- Leads coolant from a filling coupling in the rear panel to the bottom of a tank.
- Datum: the centre of the tank fitting's mouth, which faces the rear.
- The coupling's mouth faces it from 139.5 mm further back, 80 mm to the left and 19 down. The two axes are parallel.
- Both sockets take 12 mm tube, 14 mm deep. A nut grips the tube at each, and needs 10 mm of straight tube outside the mouth.
- A heat exchanger blocks the way to the left: it starts 53 mm left of the datum, and its rear face is 94.5 mm back.
- 25% glycol, up to 5 bar.
- 400 a year.

The line has only 45 mm, between the exchanger's rear face and the coupling's mouth, in which to cross over. Two bends of 24 mm radius in 12 × 1 mm tube manage it.

The crossing's centre line lies 104.5 mm behind the datum. That leaves 4 mm between tube and exchanger, and 11 mm of straight tube between the second bend and the coupling's mouth, enough for the nut.

Both bends lie in one plane, tilted to take in the 80 mm sideways and 19 mm down together: an offset of 82.2 mm. This leaves 34 mm straight between the bends for the bender to grip.

The tube is 316 for the glycol, bent over a mandrel so that the bends stay round. No joint is needed along its way.

The part in CadQuery (millimetres):

```python
"""Fill line. The origin is the tube's end in the tank fitting, 14 mm inside the mouth that is the brief's datum.
z runs to the rear, and x across to the coupling's axis, to the left and down."""

import cadquery as cq
from math import hypot

DEPTH = 1055
LOOP_Z = 75
CAP_T = 9.53
LINE_D = 12
LINE_WALL = 1
LINE_SOCKET = 14
LINE_BEND_R = 24
COUPLING_IN = 20
FILL = (-90, 56)
FILL_CORNER_Y = 1000
FITTING_H = 26
TANK_X = -10
TANK_Y = 610
TANK_L = 250
TANK_END = TANK_Y + TANK_L + CAP_T
FILL_LINE_Y = TANK_END + FITTING_H - LINE_SOCKET
LINE_END = DEPTH - COUPLING_IN + LINE_SOCKET


def bent(d, wall, radius, *legs):
    """A tube that starts along z and turns to x and back by turns; legs: from corner to corner."""
    first, across, last = legs
    path = (
        cq.Workplane("XZ")
        .lineTo(0, first - radius)
        .tangentArcPoint((radius, first), relative=False)
        .lineTo(across - radius, first)
        .tangentArcPoint((across, first + radius), relative=False)
        .lineTo(across, first + last)
    )
    return cq.Workplane("XY").circle(d / 2).circle(d / 2 - wall).sweep(path)


FILL_ACROSS = (FILL[0] - TANK_X, 0, FILL[1] - LOOP_Z)
FILL_LEGS = (FILL_CORNER_Y - FILL_LINE_Y, hypot(*FILL_ACROSS), LINE_END - FILL_CORNER_Y)

result = bent(LINE_D, LINE_WALL, LINE_BEND_R, *FILL_LEGS)
```
